Needed: 200 a year of the piece that joins a robot's motor channel to the shaft on which the rear axle rocks. Measured from the shaft axis at mid-channel, the channel's floor is 34 mm below and its front wall 35 mm ahead; it is 71 mm wide inside, with 4 mm inside bend radii, and has 6 mm holes in the wall at x = ±14, z = ±16 and in the floor at x = ±14, 18 mm behind the axis. A 30 mm hole on the shaft axis in both the front and the rear wall lets the shaft's collar and washer through to the piece. The shaft is 19.97 mm across, with a 26 mm collar that bears on the front face; its plain length ends 69 mm behind the collar, where a 26 mm washer and a nut follow. Motor tails come within 41 mm of the centre on both sides. Drive torque tips the channel against the shaft with up to 24 N m.

The block sets how square the axle sits on its shaft, so I mill it from 6061 bar, 40 mm wide, 70 long and 55 high, and anodise it.

At 70 mm it is 1 mm longer than the shaft's plain part, so the nut clamps the block against the collar and not the shaft's own step. It is also 1 mm shorter than the channel's inside. The block can seat on the floor and the front wall, and the rear wall stands clear instead of fighting the fit.

A 4.5 mm chamfer on both lower edges keeps it off the 4 mm bends. Without it the block would ride up on the radii.

The 20 mm bore runs the full length, so 24 N m becomes a couple of only 24 / 0.07 = 340 N on the shaft. Four M5 threads face the wall and two face the floor. At 32 mm spacing each upper or lower pair in the wall pulls 750 N at most. The 40 mm width leaves 21 mm to each motor.

The part in FreeCAD (millimetres):

```python
"""Swing block."""

import FreeCAD as App
import Part
from FreeCAD import Vector

DOWN = Vector(0, 0, -1)
FORE = Vector(0, -1, 0)
SIDES = (1, -1)
PITCH = {3: 0.5, 4: 0.7, 5: 0.8, 8: 1.25, 10: 1.5, 12: 1.75}


def both(points):
    """The points and their mirror images across the centre plane, the left side first."""
    return [(side * p[0], *p[1:]) for side in SIDES for p in points]


def grid(x, y, wide, long):
    """The four corners of a hole pattern."""
    return [(x + i * wide / 2, y + j * long / 2) for i in SIDES for j in SIDES]


def level(points, z):
    return [Vector(x, y, z) for x, y in points]


def upright(points, y):
    return [Vector(x, y, z) for x, z in points]


MEDIUM = 3.04
CARRIER_W = 70
CARRIER_LOW = -37
CARRIER_R = 4
CARRIER_SEAT = CARRIER_LOW + MEDIUM
FOOT_SCREW_Y = 18
SWING_BLOCK, SWING_BLOCK_CHAMFER, SWING_BLOCK_SCREWS, SWING_BLOCK_FOOT = (40, 55), CARRIER_R + 0.5, grid(0, 0, 28, 32), both([(14, FOOT_SCREW_Y)])
SWING_BEARING = (20, 42, 12)


def drill(shape, points, way, d, depth):
    """Holes in the face that looks along way."""
    return shape.cut([Part.makeCylinder(d / 2, depth, p, way * -1) for p in points])


def tap(shape, points, way, size, depth):
    """Blind tapped holes, drilled three pitches deeper than the thread."""
    shape = drill(shape, points, way, size, depth)
    return drill(shape, points, way, size - PITCH[size], depth + 3 * PITCH[size])


SWING_BLOCK_THREAD = 11

block = Part.makeBox(SWING_BLOCK[0], CARRIER_W, SWING_BLOCK[1],
                     Vector(-SWING_BLOCK[0] / 2, -CARRIER_W / 2, CARRIER_SEAT))
low_edges = [e for e in block.Edges
             if e.BoundBox.ZMax < CARRIER_SEAT + 0.01 and e.BoundBox.XLength > 1]
block = block.makeChamfer(SWING_BLOCK_CHAMFER, low_edges)
block = drill(block, [Vector(0, -CARRIER_W / 2, 0)], FORE, SWING_BEARING[0], CARRIER_W)
block = tap(block, upright(SWING_BLOCK_SCREWS, -CARRIER_W / 2), FORE, 5, SWING_BLOCK_THREAD)
block = tap(block, level(SWING_BLOCK_FOOT, CARRIER_SEAT), DOWN, 5, SWING_BLOCK_THREAD)

result = block
Part.show(result)
```
